Design the catch for a robot joint's brake. It slides 3 mm in a bore of the housing. Raised, it stops an arm of the star wheel on the motor shaft; pushed down, it lets the star spin.

Heights are from the housing's deck, on the bore's axis. The bore is 4 mm wide and 17 mm deep. Below, a 3.6 mm spring stands on the floor of a narrower hole, 24 mm down; it must be 8 mm long with the catch down. From above, a solenoid's 3 mm plunger pushes the catch down. Its tip must reach 3.5 mm, where the solenoid seats. The star is 1.5 mm thick, underside at 4.5 mm, and its arm tips pass 2.3 mm from the axis. Above the deck there is room 10 mm across.

At full speed an arm strikes sideways with an estimated 900 N. Dry, with lining dust. 12,000 a year.

The catch must be stiff sideways and slide on very little force, so I make it a headed pin guided by the housing alone. The plunger only pushes on it.

The head is 9 mm across and overlaps the star's arms by 4.5 − 2.3 = 2.2 mm. It is 3 mm thick: raised, it spans 3.5 to 6.5 mm and covers the whole star; lowered, it clears it by 1 mm. Its edge is square, so that the star can't knock it back down. Lowered, its underside stays 0.5 mm off the deck, so the solenoid always reaches its seat.

The 3.96 mm shank ends 16 mm below the deck, which gives the spring its 8 mm, and keeps 13 mm of guidance when raised. The blow bends it at the deck: 900 N × 5.25 mm / 6.1 mm³ = 775 MPa. That calls for 42CrMo4, turned, hardened to 50 HRC and ground.

The model, in CadQuery:

```python
"""Brake pin. Guided by the housing alone: the plunger only pushes on its head, whose edge is square so that the star can't knock it back"""

import cadquery as cq

PLAY = 0.02
PIN_D = 4
PIN_LENGTH = 16
PIN_HEAD_D = 9
PIN_HEAD_T = 3
PIN_HEAD_Z = 0.5  # released, the head stays clear of the deck, so that the armature always reaches its seat

result = (
    cq.Workplane("XY", origin=(0, 0, -PIN_LENGTH))
    .circle(PIN_D / 2 - PLAY)
    .extrude(PIN_LENGTH + PIN_HEAD_Z)
    .faces("<Z")
    .edges()
    .chamfer(0.3)
    .union(cq.Workplane("XY", origin=(0, 0, PIN_HEAD_Z)).circle(PIN_HEAD_D / 2).extrude(PIN_HEAD_T))
)
```
